Needed: the right forearm of a toy robot, 100,000 a year, which is set by hand anywhere from straight to a right angle forward and holds a 15 g accessory by a round bar of 8 mm. It turns on a 9 mm pin inside the hollow upper arm, whose end is rounded to a radius of 14 mm about that pin; along the pin there are 5.35 mm between the arm's two inner faces, of which a rubber friction ring (10 mm bore, 2 mm cord) takes 1.6 mm when squeezed. The forearm leaves the upper arm through a slot in its rounded end, in which a stem 10 mm wide can swing from 50° in front of the upper arm's own line to 40° behind it, where the slot's ends stop it. A child may pull with 20 N at the hand, some 45 mm from the pin, in any direction.

The hand must spring open for the bar and the rest must take a child's pull, so it is one piece of moulded ABS.

Inside the upper arm it is an eye with a 9.2 mm bore. It is 3.75 mm thick under the ring, which fills the space left. The forearm swings from straight to forward, but the slot reaches 40° to the back and only 50° to the front. So the tongue leaves the eye at 40° to the forearm and bends back outside the arm.

That tongue, 10 mm wide, is the weakest place. A 20 N pull sideways gives about 23 MPa of bending and 15 of twisting shear, 35 together, close to ABS's yield. It needs a test.

The hand is a clip with 1.8 mm walls and, at its middle, an 8 mm bore and a 7.5 mm mouth, so each jaw gives way by only 0.25 mm there. Draft narrows the bore to 7.75 mm and the mouth to 7.25 mm toward one end, which grips the bar; there each jaw gives way by 0.38 mm. The forearm is 10.6 mm thick and hollowed from its inner side to 1.5 mm walls.

CAD program (CadQuery, mm):

```python
"""Right forearm."""

import math
import cadquery as cq

DRAFT = 0.6
LIMB_WALL = 1.5  # walls of the hollowed forearm
WALL = 1.5  # the upper arm's inner wall; FOREARM_Z is measured from its outer face
ARM_R = 14
ELBOW_PIN_D = 9
RING_BORE, RING_CORD, RING_GAP = 10, 2, 1.6  # greased friction rings, squeezed by a fifth: 0.12 N m
FOREARM_Z, TONGUE_T, TONGUE_W, EYE_R = 6.85, 4, 5, 8.6
CRANK = 40
FOREARM_T = 5.3
FOREARM = [(-19, 9.3, 4), (-42.5, 10.4), (-42.5, -9.5), (-36, -10.4), (-21, -10.2, 8)]
RECESS_AT, RECESS_R = (-30.5, 0), 5.2
CLIP_AT, CLIP_R, CLIP_BORE_R, CLIP_MOUTH = -44.4, 5.8, 4, 7.5  # for a bar of 8
PALM = [(-38, 5), (-44.6, 5), (-44.6, -8.8), (-38, -8.8)]
UPPER_HAND = [(-38, 10.9), (-47.8, 10.9, 1), (-47.4, -1.1, 0.6), (-38, -1.1)]
LOWER_HAND = [(-38.8, -3.2), (-47.8, -3.2, 0.6), (-47.8, -12, 1.2), (-45.4, -12, 1), (-38.8, -7.2)]


def lean(height, draft=DRAFT):
    return abs(height) * math.tan(math.radians(draft))


def post(d, root, tip):
    """A drafted round boss, pin or cored hole along z: d across at its tip, wider at its root."""
    high = abs(tip - root)
    cone = cq.Solid.makeCone(d / 2 + lean(high), d / 2, high, cq.Vector(0, 0, root), cq.Vector(0, 0, tip - root))
    return cq.Workplane(obj=cone)


def outline(points):
    """A closed wire through (u, v) corners; a third number rounds that corner."""
    face = cq.Face.makeFromWires(cq.Wire.makePolygon([cq.Vector(p[0], p[1], 0) for p in points], close=True))
    for u, v, radius in (p for p in points if len(p) > 2):
        corner = min(face.Vertices(), key=lambda vertex: (vertex.Center() - cq.Vector(u, v, 0)).Length)
        face = face.fillet2D(radius, [corner])
    return face.outerWire()


def drafted(wire, height, draft=DRAFT):
    """A level outline drawn up by height, narrowing as it goes."""
    return cq.Workplane("XY").add(wire).toPending().extrude(height, taper=draft)


def bore(d, z0, z1, lead=0.3):
    """A plain bore with a lead-in at both ends."""
    points = [(0, z0), (d / 2 + lead, z0), (d / 2, z0 + lead), (d / 2, z1 - lead), (d / 2 + lead, z1), (0, z1)]
    return cq.Workplane("XZ").polyline(points).close().revolve(360, (0, 0, 0), (0, 1, 0))


def clip_bore(reach=14):
    """The bore of the hand's clip and its flared mouth, along y."""
    throat = CLIP_MOUTH / 2 + lean(reach)
    length = reach + 13
    radius = CLIP_BORE_R + lean(reach)
    barrel = cq.Solid.makeCone(radius, radius - lean(length), length, cq.Vector(CLIP_AT, reach, 0), cq.Vector(0, -1, 0))
    return (
        cq.Workplane("XZ", origin=(CLIP_AT, reach, 0))
        .polyline([(0, throat - 0.2), (-8, throat + 1), (-8, -throat - 1), (0, 0.2 - throat)])
        .close()
        .extrude(length, taper=DRAFT)
        .union(cq.Workplane(obj=barrel))
    )


def forearm_pocket():
    """The hollow in the forearm's inner side, round its ring."""
    depth = 2 * FOREARM_T - LIMB_WALL
    end = CLIP_AT + CLIP_R
    beside_clip = drafted(outline([(0, 15), (end, 15), (end, -15), (0, -15)]), depth)
    return (
        drafted(outline(FOREARM).offset2D(-LIMB_WALL)[0], depth)
        .intersect(beside_clip)
        .faces(">Z")
        .edges()
        .fillet(0.7)
        .translate((0, 0, -FOREARM_T))
        .cut(post(2 * RECESS_R + 2.4, FOREARM_T, -FOREARM_T).translate((*RECESS_AT, 0)))
        .union(post(2 * RECESS_R - 0.2, -FOREARM_T, FOREARM_T - LIMB_WALL).translate((*RECESS_AT, 0)))
    )


def cranked(along, aside):
    c, s = math.cos(math.radians(CRANK)), math.sin(math.radians(CRANK))
    return (-along * c - aside * s, aside * c - along * s)


def make_hand():
    half = (
        drafted(outline(PALM), CLIP_R + 1)
        .union(drafted(outline(UPPER_HAND), CLIP_R + 1))
        .union(drafted(outline(LOWER_HAND), CLIP_R + 1))
    )
    barrel = cq.Workplane("XZ", origin=(CLIP_AT, 15, 0)).circle(CLIP_R).extrude(30)
    return half.union(half.mirror("XY")).intersect(barrel)


def make_tongue():
    clear = ARM_R + 0.5
    corner = (clear - TONGUE_W * math.sin(math.radians(CRANK))) / math.cos(math.radians(CRANK))
    arm = outline([
        cranked(0, TONGUE_W),
        (*cranked(corner, TONGUE_W), 0.8),
        (-clear, TONGUE_W, 1),
        (-22, TONGUE_W),
        (-28, -9),
        (*cranked(clear + 4, -TONGUE_W), 3),
        cranked(0, -TONGUE_W),
    ])
    eye = post(2 * (EYE_R - lean(TONGUE_T)), 0, -TONGUE_T)
    return drafted(arm, TONGUE_T).mirror("XY").union(eye)


def make_left_forearm():
    half = drafted(outline(FOREARM), FOREARM_T, 1)
    upper = half.faces(">Z").edges("not <X").fillet(2.5)
    lower = half.faces(">Z").edges("not <X").fillet(0.9).mirror("XY")
    seat_top = RING_GAP + WALL - FOREARM_Z
    # seat of the friction ring
    seat = (
        cq.Workplane("XY", origin=(0, 0, -TONGUE_T))
        .circle((RING_BORE + 2 * RING_CORD + 0.8) / 2)
        .extrude(seat_top + TONGUE_T)
    )
    return (
        upper.union(lower)
        .union(make_tongue())
        .union(make_hand())
        .cut(forearm_pocket())
        .cut(clip_bore())
        .cut(bore(ELBOW_PIN_D + 0.2, seat_top, 0))
        .cut(seat)
    )


result = make_left_forearm().mirror("YZ")
```
